The filter basket of a robotic pool cleaner needs a lid by which it is lifted out, brim-full at 26 N, and which two fingers then free for emptying; 40,000 a year, in chlorinated water. From the middle of the rim's straight edge the basket is 89 mm long and 199 mm wide outside, with its far corners cut from (58, ±99.5) to (84, ±74) mm and walls 2 mm thick; 39.5 mm along, each side wall has a window 16 mm wide whose head lies 4 mm below the rim on the inside and rises outward at 30°, and whose sill lies 7.5 mm below the rim; the filter mesh inside the walls ends 8 mm below it. A closed hatch leaves 23 mm above the rim in the middle and 21 mm at the sides, but its ribs at 24.5 and 61.5 mm come down to 18 mm over the middle 160 mm, and a latch at the far end comes down to 3.4 mm; air must not stay trapped below.

Lifting by the lid means that its catches carry the whole basket, so they must hold harder under load. PP suits them because it stands repeated bending.

- The plate is 2 mm thick. A 1.5 mm skirt, 7 mm deep, locates it in the basket with 0.3 mm of play.
- Two hairpin springs rise 19 mm above the rim. Their height gives the barbs travel at low strain.
- Each barb reaches 1.2 mm into its window and is hooked at the same 30° as the head. The weight, 13 N a side, draws it in.
- The handle is a fin 90 mm long that stands between the hatch's ribs. It ends 0.2 to 0.5 mm below the hatch, which therefore keeps the basket down.
- Four 1.5 mm holes and the notches at the hairpins let the air out.

Two fingers of the cavity beside the hairpins form the barbs, so the mould has no slides.

The model, in build123d:

```python
"""Basket lid. A finger on each hairpin draws its barb out of the basket's window.

The middle of the rim's straight edge lies at x = 60.5, y = 0, z = 179; x runs toward the far end and z up."""

import math
from build123d import *

DRAFT = 1
SHUT_OFF = 3.5  # the lean of an edge along which a mould's halves slide shut
BOW = 6
HATCH_END, HATCH_SIDE, HATCH_CORNER = 157.5, 105, 226
STRIP, STRIP_MID, JOG, SEAM = 42, 49.5, (35, 45), 0.5
BASKET_Z = (20, 179)
BASKET_BACK = 60.5
BASKET_INSET = 5.5
BASKET_WALL = 2
CATCH_X, CATCH_HALF, CATCH_TOP, LID_VENTS = 100, 7, 198, [(x, y) for x in (70, 135) for y in (-50, 50)]
CATCH_SIDE, CATCH_Z, CATCH_HOOK = HATCH_SIDE - BASKET_INSET - BASKET_WALL, BASKET_Z[1] - 4, 30  # y and z of the window's edge that a barb hooks behind, and the back angle of both


def tan(degrees):
    return math.tan(math.radians(degrees))


def polar(r, degrees):
    return r * math.cos(math.radians(degrees)), r * math.sin(math.radians(degrees))


def rect(x0, x1, y0, y1, r=0):
    return [(x0, y0, r), (x1, y0, r), (x1, y1, r), (x0, y1, r)]


def turns(corners):
    """Each corner of an outline with its radius, and the ways in and out."""
    points = [Vector(c[0], c[1]) for c in corners]
    for k, c in enumerate(corners):
        yield points[k], c[2] if len(c) > 2 else 0, (points[k] - points[k - 1]).normalized(), (points[(k + 1) % len(points)] - points[k]).normalized()


def inset(corners, by):
    """A counter-clockwise outline moved inward."""
    moved = []
    for p, r, a, b in turns(corners):
        p += Vector(-a.Y - b.Y, a.X + b.X) * (by / (1 + a.dot(b)))
        moved.append((p.X, p.Y, max(r - math.copysign(1, a.cross(b).Z) * by, 0.3) if r else 0))
    return moved


def sketch(corners, plane=Plane.XY, offset=0):
    """A face from corners (x, y) or (x, y, fillet radius)."""
    spans = []
    for p, r, a, b in turns(corners):
        half = math.acos(max(-1, min(1, a.dot(b)))) / 2
        reach = r * math.tan(half)
        spans.append([p - a * reach, p + (b - a).normalized() * (r / math.cos(half) - r), p + b * reach] if r else [p])
    edges = []
    for span, after in zip(spans, spans[1:] + spans[:1]):
        edges += [Edge.make_three_point_arc(*span)] if len(span) > 1 else []
        edges.append(Edge.make_line(span[-1], after[0]))
    return plane.offset(offset) * Face(Wire(edges))


def skinned(faces, ruled=True):
    return Solid.make_loft([face.outer_wire() for face in faces], ruled)


def stack(corners, rows, plane=Plane.XY):
    """A solid through one outline at rows of (height, inset)."""
    return skinned([sketch(inset(corners, by), plane, z) for z, by in rows])


def drafted(corners, root, tip, draft=DRAFT, plane=Plane.XY):
    """A prism that has the outline at its root and narrows toward its tip."""
    return stack(corners, [(root, 0), (tip, abs(tip - root) * tan(draft))], plane)


def prism(corners, start, end, plane=Plane.XY):
    return Solid.extrude(sketch(corners, plane, start), plane.z_dir * (end - start))


def block(x0, x1, y0, y1, z0, z1):
    return Solid.make_box(x1 - x0, y1 - y0, z1 - z0, Plane((x0, y0, z0)))


def peg(d, root, tip, at=(0, 0), draft=0.8, plane=Plane.XY):
    """A boss or core pin that is d across at its tip."""
    base, length = Plane(plane.from_local_coords((*at, root)), x_dir=plane.x_dir, z_dir=plane.z_dir * math.copysign(1, tip - root)), abs(tip - root)
    return Solid.make_cone(d / 2 + length * tan(draft), d / 2, length, base) if draft else Solid.make_cylinder(d / 2, length, base)


def hole(d, start, end, at=(0, 0), plane=Plane.XY):
    return peg(d, start, end, at, 0, plane)


def slot(length, width, at=(0, 0), angle=0):
    """The outline of a round-ended slot."""
    c, s = polar(1, angle)
    return [(at[0] + x * c - y * s, at[1] + x * s + y * c, r) for x, y, r in rect(-length / 2, length / 2, -width / 2, width / 2, width * 0.46)]


def cut(*tools):
    add(list(tools), mode=Mode.SUBTRACT)


def hatch_plan():
    y = (HATCH_CORNER - HATCH_END) / (1 - tan(BOW))
    back, mid = STRIP + SEAM, STRIP_MID + SEAM + 0.1
    half = [(HATCH_END, 0, 380), (HATCH_CORNER - y, y, 30), (HATCH_CORNER - HATCH_SIDE, HATCH_SIDE, 26), (back, HATCH_SIDE, 1), (back, JOG[1], 4), (mid, JOG[0], 4)]
    return half + [(x, -y, r) for x, y, r in half[:0:-1]]


def opening_plan():
    """The outline of two hatches and the strip between them, which together close the robot's top."""
    half = hatch_plan()[:3]
    half += [(-x, y, r) for x, y, r in half[::-1]]
    return half + [(x, -y, r) for x, y, r in half[-2:0:-1]]


def basket_plan():
    half = inset(opening_plan(), BASKET_INSET)[:3] + [(BASKET_BACK, HATCH_SIDE - BASKET_INSET, 7)]
    return half + [(x, -y, r) for x, y, r in half[:0:-1]]


def catch_lines():
    """A hairpin spring on the basket's lid, as (y, z): its outer line with the barb, and its inner line. The barb is hooked, so the basket's weight draws it in."""
    side, top, tip, foot = CATCH_SIDE, BASKET_Z[1], CATCH_Z - 0.25, CATCH_Z - 3.2
    outer = [(side - 7.3, top), (side - 7, CATCH_TOP, 2), (side - 0.6, CATCH_TOP, 2), (side - 0.3, tip - 1.5 * tan(CATCH_HOOK)), (side + 1.2, tip), (side + 1.2, tip - 1), (side - 0.4, foot)]
    inner = [(side - 5.3, top), (side - 5.05, CATCH_TOP - 2), (side - 2.55, CATCH_TOP - 2), (side - 2.2, foot)]
    return outer, inner


def catch_room():
    return stack(rect(CATCH_X - CATCH_HALF, CATCH_X + CATCH_HALF, -110, 110), [(z, abs(z - BASKET_Z[1]) * tan(SHUT_OFF)) for z in (CATCH_Z - 4, BASKET_Z[1], CATCH_TOP + 1)])


top = BASKET_Z[1]
outer, inner = catch_lines()
catch = prism(outer + inner[::-1], 0, 200, Plane.YZ) & catch_room()
notch = block(CATCH_X - CATCH_HALF - 1.2, CATCH_X + CATCH_HALF + 1.2, inner[0][0], 110, top - 8, top + 3)
with BuildPart() as lid:
    extrude(sketch(basket_plan(), offset=top), 2)
    add(drafted(inset(basket_plan(), BASKET_WALL + 0.3), top + 1, top - 7) - drafted(inset(basket_plan(), BASKET_WALL + 1.8), top - 8, top))
    cut(notch, notch.mirror(Plane.XZ), *[hole(1.5, top - 1, top + 3, at) for at in LID_VENTS])  # the air leaves by the holes and the notches
    add([catch, catch.mirror(Plane.XZ)])
    add(stack(slot(90, 2.2, (104, 0), 90), [(top + 1, 0), (201.7, 0.3)]))  # the fin is its handle, and the shut hatch holds it down

result = lid.part
```
